A controller chip gives off 9 W through a flat metal lid 19 mm square. A flat aluminium heat sink sits over it, pressed down by four springs with about 45 N in total. Design what goes between them.

It should cost the chip no more than about 3 K, fill the small unevenness of both faces, and not spread beyond the lid. It is fitted to the sink first and must stay there while the sink is turned over and lowered. The lid may reach 90 °C. The sink can be taken off for repair, so nothing may set hard. 100,000 a year.

Filled silicone sheet suits this: it is soft, keeps its own tack and never cures, so it clings to the sink during assembly and lets go at a repair.

The pad covers the lid, 19 x 19 mm, because any smaller area would raise the temperature step. On 361 mm² the springs give 45 / 361 = 0.12 MPa, enough to wet both faces of a soft sheet. I keep it thin, 0.25 mm. With a filler grade of 3 W/mK the step through the sheet itself is 9 x 0.00025 / (3 x 0.000361) = 2 K. Contact at the two faces typically adds 0.5 to 1 K, which brings the whole to about 3 K, with nothing to spare. So the grade must be bought on its whole thermal impedance at 0.12 MPa, contact included: at most 3 x 3.61 / 9 = 1.2 K cm²/W, of which the sheet itself takes 0.83.

It is blanked with a steel-rule die. The corners are rounded to 1 mm, which suits a bent rule and leaves no sharp tip to lift.

The part in FreeCAD (millimetres):

```python
"""Thermal pad."""

import FreeCAD as App
import Part
from FreeCAD import Vector

PAD_W = 19
PAD_T = 0.25
PAD_R = 1

pad = Part.makeBox(PAD_W, PAD_W, PAD_T, Vector(-PAD_W / 2, -PAD_W / 2, 0))
vertical_edges = [
    e for e in pad.Edges
    if abs(e.Vertexes[0].Z - e.Vertexes[1].Z) > PAD_T / 2
]
result = pad.makeFillet(PAD_R, vertical_edges)

Part.show(result)
```
